- Sits on the shaft of a robot's waist motor and drives a 105-tooth gear, module 1.5, 20°, with its axis 105 mm away.
- Datum: the motor's flange, z along the shaft.
- Shaft: 22 mm across, ending at z 55; an 8 mm key stands 3 mm proud from z 21 to 53.
- The gear's teeth lie from z 39 to 57, and a reducer lies beyond z 58.
- The pinion is fitted to the motor first and then enters the gear room through a 62 mm hole.
- Torque 9.55 N m, 28.7 N m at peak, in both directions; up to about 2,940 rpm, in grease.
- 300 a year.

The axis distance and module leave 35 teeth: 1.5 × (105 + 35) / 2 = 105 mm. Over the tips that is 55.5 mm, so the pinion passes the 62 mm hole with 3 mm to spare on each side.

The teeth run from z 38 to the shaft's end at z 55 and share 16 mm with the gear. Behind them a plain 42 mm hub reaches back to z 20. It gives the bore a long hold on the shaft, and an M6 set screw there presses on the key, which stops both axial creep and rattle when the drive reverses.

About 10 mm of metal remains between keyway and tooth roots. The blank is turned, the keyway broached and the teeth hobbed in 16MnCr5. The teeth are case-hardened and the bore is ground afterwards, to true it to the shaft.

The model, in CadQuery:

```python
"""J1 pinion."""

import math
import cadquery as cq

LEAD_IN = 0.5
MODULE, TEETH, SHIFT, BACKLASH = 1.5, 35, 0, 0.08
START, SHOULDER, END = 20, 38, 55  # z along the motor's shaft
HUB = 42
TIP = MODULE * (TEETH + 2 + 2 * SHIFT)
SHAFT = 22
KEY = (8, 3)
MOTOR_KEYWAY = (KEY[0], SHAFT / 2 + KEY[1] + 0.3)
SCREW, SCREW_DEPTH, SCREW_Z = 6, 8, 29


def polar(radius, angle):
    return radius * math.cos(math.radians(angle)), radius * math.sin(math.radians(angle))


def involute(module, teeth, shift, backlash, count=5):
    """One flank from root to tip, as (radius, angle from the tooth's middle)."""
    pitch, angle = module * teeth / 2, math.radians(20)
    base, root, tip = pitch * math.cos(angle), pitch + module * (shift - 1.25), pitch + module * (shift + 1)
    middle = (module * (math.pi / 2 + 2 * shift * math.tan(angle)) - backlash) / (2 * pitch) + math.tan(angle) - angle
    low = max(base, root)
    radii = [low + (tip - low) * (k / (count - 1)) ** 1.4 for k in range(count)]
    flank = [(r, math.degrees(middle - math.tan(a := math.acos(min(base / r, 1))) + a)) for r in radii]
    return ([(root, flank[0][1])] if root < base - 0.01 else []) + flank


def tooth_gaps(start, end):
    """The ring of gaps round a spur gear; a tooth stands on x."""
    flank, step = involute(MODULE, TEETH, SHIFT, BACKLASH), 360 / TEETH
    flank[-1] = (flank[-1][0] + 0.02, flank[-1][1])
    root, half_tooth = flank[0]
    gaps = (
        cq.Workplane("XY", origin=(0, 0, start))
        .circle(flank[-1][0] + 1)
        .moveTo(*polar(root, -half_tooth))
    )
    for k in range(TEETH):
        rising = [polar(r, k * step - a) for r, a in flank]
        falling = [polar(r, k * step + a) for r, a in flank[::-1]]
        gaps = (
            gaps.spline(rising[1:], includeCurrent=True)
            .lineTo(*falling[0])
            .spline(falling[1:], includeCurrent=True)
        )
        if k < TEETH - 1:
            gaps = gaps.lineTo(*polar(root, (k + 1) * step - half_tooth))
    return gaps.close().extrude(end - start)


blank = (
    cq.Workplane("XZ")
    .polyline([
        (SHAFT / 2 + LEAD_IN, START),
        (HUB / 2 - LEAD_IN, START),
        (HUB / 2, START + LEAD_IN),
        (HUB / 2, SHOULDER),
        (TIP / 2 - LEAD_IN, SHOULDER),
        (TIP / 2, SHOULDER + LEAD_IN),
        (TIP / 2, END - LEAD_IN),
        (TIP / 2 - LEAD_IN, END),
        (SHAFT / 2 + LEAD_IN, END),
        (SHAFT / 2, END - LEAD_IN),
        (SHAFT / 2, START + LEAD_IN),
    ])
    .close()
    .revolve(360, (0, 0, 0), (0, 1, 0))
)

wide, reach = MOTOR_KEYWAY
keyway = (
    cq.Workplane("XY", origin=(reach / 2, 0, START))
    .rect(reach, wide)
    .extrude(END - START)
)

screw = (
    cq.Workplane("YZ", origin=(HUB / 2 - SCREW_DEPTH - 0.5, 0, SCREW_Z))
    .circle(SCREW / 2)
    .extrude(SCREW_DEPTH + 1)
)

result = blank.cut(tooth_gaps(SHOULDER, END)).cut(keyway).cut(screw)
```
